To cross carpet or park, a floor robot raises its brush module: a gearmotor on the module pushes against a post on the chassis. Design the piece on the motor's shaft.

- Shaft: level, 3 mm with a flat, 2.5 across it. It ends 9.1 mm from the module's wall.
- Post: a flat top below the shaft, 2.7 mm wide along it, from 6.25 to 8.95 mm off the wall.
- Half a turn must raise the shaft by 5 mm over the post. Both end positions must hold without power.
- Two stops on the wall end the half turn. They stand 3 mm out from it, centred 4.5 mm above and below the shaft's axis, with their near faces 1.5 mm to one side of it.
- Load on the post 7 N. The motor stalls at each stop with 0.11 N m.
- 200,000 a year.

A round eccentric gives the lift: 5 mm over half a turn means an offset of 2.5 mm. At both ends the offset points almost straight up or down, so the post's force passes close to the shaft's axis and hardly turns it. In between, the load asks for 7 x 2.5 = 17.5 mN m plus friction.

The disc is 12 mm across and 4 thick. At its thinnest, 2 mm of wall remains beside the bore. The bore is D-shaped and 0.08 mm under size, for a press fit on the shaft.

A 3 mm peg at radius 4.6 reaches 4.6 mm back toward the wall and meets the stops. At stall it takes 0.11 / 0.0046 = 24 N about 3.4 mm from its root, or some 30 MPa in bending. It ends 0.5 mm short of the wall.

The disc slides on the post under load, so it is moulded in acetal, peg included.

CAD program (build123d, mm):

```python
"""Lift cam. z runs along the shaft, away from the wall; z = 0 is the disc's face toward the wall, 5.1 mm off it."""

from math import acos, sin, tan
from build123d import *

DRAFT = 1
TALL_DRAFT = 0.6
CAM_R = 6
CAM_THROW = 2.5
CAM_PEG_R = 4.6


def upward(face):
    return face if face.normal_at().Z > 0 else -face


def outline(*corners):
    """A polygon; a third number rounds that corner."""
    points, runs = [Vector(c[0], c[1]) for c in corners], []
    for k, (p, corner) in enumerate(zip(points, corners)):
        radius = corner[2] if len(corner) > 2 else 0
        if not radius:
            runs.append([p])
            continue
        a, b = (points[k - 1] - p).normalized(), (points[(k + 1) % len(points)] - p).normalized()
        half = acos(a.dot(b)) / 2
        runs.append([p + a * (radius / tan(half)), p + (a + b).normalized() * (radius / sin(half) - radius), p + b * (radius / tan(half))])
    edges = []
    for run, following in zip(runs, runs[1:] + runs[:1]):
        if len(run) == 3:
            edges.append(Edge.make_three_point_arc(*run))
        if (following[0] - run[-1]).length > 1e-6:
            edges.append(Edge.make_line(run[-1], following[0]))
    return upward(Face(Wire(edges)))


def rect(x0, y0, x1, y1, r=0):
    return outline((x0, y0, r), (x1, y0, r), (x1, y1, r), (x0, y1, r))


def disc(d, at=(0, 0)):
    return Face(Wire.make_circle(d / 2, Plane((at[0], at[1], 0))))


def single(shapes):
    """The one face that a 2D boolean leaves."""
    return upward(max(shapes.faces(), key=lambda f: f.area))


def prism(face, z0, z1, draft=DRAFT, on=Plane.XY):
    """An extrusion that has the outline's size at z0 and narrows toward z1."""
    solid = Solid.extrude(Pos(0, 0, z0) * face, (0, 0, z1 - z0))
    if draft:
        sides = [f for f in solid.faces() if abs(f.normal_at().Z) < 0.5]
        solid = solid.draft(sides, Plane((0, 0, z0), z_dir=(0, 0, 1 if z1 > z0 else -1)), draft)
    return solid if on is Plane.XY else on.location * solid


def listed(faces):
    return faces if isinstance(faces, list) else [faces]


def pad(faces, z0, z1, draft=DRAFT, on=Plane.XY):
    add([prism(f, z0, z1, draft, on) for f in listed(faces)])


def pocket(faces, z0, z1, draft=DRAFT, on=Plane.XY):
    add([prism(f, z0, z1, draft, on) for f in listed(faces)], mode=Mode.SUBTRACT)


def pierce(faces, z0, z1, on=Plane.XY):
    pocket(faces, z0, z1, 0, on)


def d_shaft(play=0.0):
    """The 3 mm shaft of an N20 gearmotor, 2.5 over its flat."""
    return single(disc(3 + play) - rect(-2, 1 + play / 2, 2, 2))


with BuildPart() as cam:
    pad(disc(2 * CAM_R, (0, CAM_THROW)), 0, 4, 0)
    pad(disc(3, (0, CAM_PEG_R)), 0, -4.6, TALL_DRAFT)  # meets a stop at each end of the half turn
    pierce(d_shaft(-0.08), -1, 5)

result = cam.part
```
